At the rear of each track of a robot runs a plain idler wheel, made as two equal halves so that the endless track can slide on sideways. Design the half. Measure from the track's middle plane.

- The track's inner face runs at radius 97.5. Round lugs along its middle, 48 wide, reach in to radius 89.5. The wheel guides them but does not drive them.
- Hub: 62 spigot, with a shoulder 8 from the middle plane. Six M6 screws on 76 clamp both halves; flange and cap are 88 across.
- The carriage's face lies 48 from the middle plane. It carries the wheel's axle, and slides 7 either way along the hull to tension the track. Its four M8 button screws stay where they are in the hull: at mid travel they stand 62 from the axis at 30, 150, 210 and 330°. They must be reached with the wheel in place, all along the travel.
- Load: 2.3 kN on the pair from the track's peak pull.
- Mud and snow; 160 a year.

Being round throughout, the half is turned from 6061 and then drilled. It is a dish: an 8 mm web at the middle plane, with the rim reaching 44 mm outward. That leaves 4 mm to the carriage.

For the first 25 mm the outside is only 176 mm across. Two halves together form a groove 50 mm wide, which gives the lugs 1 mm a side and 1.5 mm under their tips. Beyond it the rim steps up to 194.9 mm and carries the track. The step's faces do the guiding.

Inside, the bore follows the outside, 164 mm and then 185 mm, so beside the step the walls are 5 to 6 mm and the dish is light and open to the side.

Six 28 mm windows lie on a radius of 62 mm. Four of them line up with the carriage's screws at mid travel, and at either end, 7 mm off, the 14 mm heads still lie just within them. The windows leave 4 mm to the hub's flange.

The model, in build123d:

```python
"""Idler half."""

import math
from collections import namedtuple
from build123d import *

Turned = namedtuple("Turned", "outside inside", defaults=[()])  # steps of (diameter, length[, chamfer]) from z = 0
EDGE = 0.5  # lead-in on every bore, spigot and shaft end
CLEAR = {3: 3.4, 4: 4.5, 5: 5.5, 6: 6.6, 8: 9, 10: 11}
HULL_X = 183
LUG_PITCH = 25
CARCASS_IN = 2
WHEEL_TEETH, IDLER_TEETH, TIP_TEETH = 28, 25, 9
WHEEL_PITCH_R, IDLER_PITCH_R, TIP_PITCH_R = (n * LUG_PITCH / math.tau for n in (WHEEL_TEETH, IDLER_TEETH, TIP_TEETH))
WHEEL_D, IDLER_D, TIP_D = (round(2 * (r - CARCASS_IN), 1) for r in (WHEEL_PITCH_R, IDLER_PITCH_R, TIP_PITCH_R))
TRACK_X = 247
MAIN_LUG_W = 48
WEB_T = 8
WHEEL_POCKET_L = MAIN_LUG_W / 2 + 1
IDLER_PCD = 76
IDLER_WINDOW = (62, 28)
SLIDE_T = 16
IDLER_GAP = 4  # between the turning rim and the slide
IDLER_HALF_W = TRACK_X - HULL_X - SLIDE_T - IDLER_GAP
IDLER_HALF = Turned([(176, WHEEL_POCKET_L), (IDLER_D, IDLER_HALF_W - WHEEL_POCKET_L)], [(62, WEB_T), (164, 22), (185, IDLER_HALF_W - WEB_T - 22)])
HANGING = (Align.CENTER, Align.CENTER, Align.MAX)


def polar(r, degrees):
    return r * math.cos(math.radians(degrees)), r * math.sin(math.radians(degrees))


def circle_of(diameter, count, start=0):
    return [polar(diameter / 2, start + 360 * k / count) for k in range(count)]


def level(points, z):
    return [Pos(x, y, z) for x, y in points]


def length_of(shape):
    return sum(step[1] for step in shape.outside)


def flank(steps, outward):
    """One side of a turned piece as (r, z), with a lead-in on every edge but those of its grooves."""
    points, z = [], 0
    for k, (d, length, *own) in enumerate(steps):
        ends = []
        for n, at, way in ((k - 1, z, 1), (k + 1, z + length, -1)):
            if 0 <= n < len(steps):
                drop = outward * (d - steps[n][0]) / 2
                groove = 0 < n < len(steps) - 1 and all(outward * (steps[m][0] - steps[n][0]) > 0 for m in (n - 1, n + 1)) and steps[n][0] > 0
                drilled = outward < 0 and d <= 14.5
                size = 0 if groove or drilled or drop <= 0 else own[0] if own else EDGE
                size = drop if size and drop < size + 0.3 else size
            else:
                size = own[0] if own else EDGE
            ends.append([(d / 2 - outward * size, at), (d / 2, at + way * size)] if size and d else [(d / 2, at)])
        points += ends[0] + ends[1][::-1]
        z += length
    points = [(round(r, 4), round(z, 4)) for r, z in points]
    return [p for p, before in zip(points, [None] + points) if p != before]


def half_section(shape):
    with BuildSketch(Plane.XZ) as section:
        outside, inside = flank(shape.outside, 1), flank(shape.inside or [(0, length_of(shape))], -1)
        Polygon(*outside, *inside[::-1], align=None)
    return section.sketch


def holes(places, d, depth):
    with Locations(*places):
        Cylinder(d / 2, depth, align=HANGING, mode=Mode.SUBTRACT)


IDLER_SCREWS = circle_of(IDLER_PCD, 6)
IDLER_WINDOWS = circle_of(2 * IDLER_WINDOW[0], 6, 30)

with BuildPart() as half:
    revolve(half_section(IDLER_HALF), Axis.Z)
    holes(level(IDLER_SCREWS, WEB_T), CLEAR[6], WEB_T)
    holes(level(IDLER_WINDOWS, WEB_T), IDLER_WINDOW[1], WEB_T)

result = half.part
```
